- Fixed half of a lid hinge on a laboratory reader. Two hinges carry the lid through about 70,000 openings.
- Datum: middle of the hinge axis; x along it, y away from the housing, z up.
- Housing: flat wall at y = -3.5, with M3 threads at x = ±8, z = -12.5.
- Pin: 3 mm steel, 28 mm long, with a 4 mm knurl at one end, which goes into an outer knuckle last. It stays fixed in this part and turns in the lid's half.
- Lid's half: two knuckles, 6.6 mm in diameter and 5.4 mm wide, at x = ±5.6. It also has a radial stop face, 28 mm wide and reaching 8.5 mm from the axis. With the lid shut, this face points 50° above horizontal, away from the housing.
- The lid must stop after swinging 100°.
- Worst load: a 2 N push on the open lid's grip, 189 mm from the axis, shared by both hinges.
- Wiped with 70% ethanol.
- 3,000 a year.

Knuckles, screw plate and end stop come from one mould, in glass-filled nylon (PA6-GF30), which is stiff enough to grip a pressed pin and bears wiping with ethanol.

Three knuckles interleave with the lid's two, with 0.2 mm between neighbours. Their bore is 2.98 mm, a light press on the 3 mm pin. A moulded bore can vary by more than that 0.02 mm, so the pin's knurl, which bites into an outer knuckle, is what holds it. The pin then turns only in the lid's half.

A ridge along the leaf makes the stop. Its face is radial and points 50° below horizontal. The lid's face starts 50° above, so the two meet flat after 100°. Each hinge takes 2 x 189 / 2 = 189 N mm, which at about 6.7 mm from the axis is 28 N. Spread over some 28 x 3.5 mm, that is 0.3 MPa.

The plate is 3 mm thick and lies flat on the wall. Its two 3.4 mm screw holes sit below the ridge, which leaves room for the screw heads.

The part in build123d (millimetres):

```python
"""Body leaf."""

import math
from build123d import *

WALL = 3
DRAFT = 1
LID_OPEN = 100
HINGE_L = 28
HINGE_OUT = 3.5
KNUCKLE_R = 3.3
HINGE_PIN = 3
LEAF_W, LEAF_HOLE_Z, LEAF_HOLE_X, STOP_R = 18, 12.5, (-8, 8), 8.5
TIGHT = 0.02
BODY_BORE = HINGE_PIN - TIGHT
CUT, KEEP = Mode.SUBTRACT, Mode.INTERSECT


def area(x0, x1, y0, y1, radius=0, mode=Mode.ADD):
    with Locations(((x0 + x1) / 2, (y0 + y1) / 2)):
        RectangleRounded(x1 - x0, y1 - y0, radius, mode=mode) if radius else Rectangle(x1 - x0, y1 - y0, mode=mode)


knuckles = (-2, 0, 2)
bore = BODY_BORE

step, stop = HINGE_L / 5, math.radians(LID_OPEN / 2)
tip = (STOP_R * math.cos(stop), -STOP_R * math.sin(stop))
with BuildPart() as leaf:
    with BuildSketch(Plane.XZ) as plan:
        area(-HINGE_L / 2, HINGE_L / 2, -LEAF_W, -KNUCKLE_R - 0.5)
        with Locations(*[(k * step, -1) for k in knuckles]):
            Rectangle(step - 0.2, 3 * KNUCKLE_R)
    extrude(amount=STOP_R, both=True, taper=DRAFT / 2)
    with BuildSketch(Plane.YZ):
        Circle(KNUCKLE_R)
        face, back = WALL - HINGE_OUT, -HINGE_OUT
        Polygon((0, 0), (-KNUCKLE_R, 0), (back, -1), (back, -LEAF_W - 1), (face, -LEAF_W - 1), (face, tip[1] - 1.5), (tip[0], tip[1] - 0.8), tip, align=None)
    extrude(amount=HINGE_L, both=True, mode=KEEP)
    Cylinder(bore / 2, HINGE_L, rotation=(0, 90, 0), mode=CUT)
    with Locations(*[Location((x, 0, -LEAF_HOLE_Z), (90, 0, 0)) for x in LEAF_HOLE_X]):
        Hole(1.7, STOP_R)

result = leaf.part
```
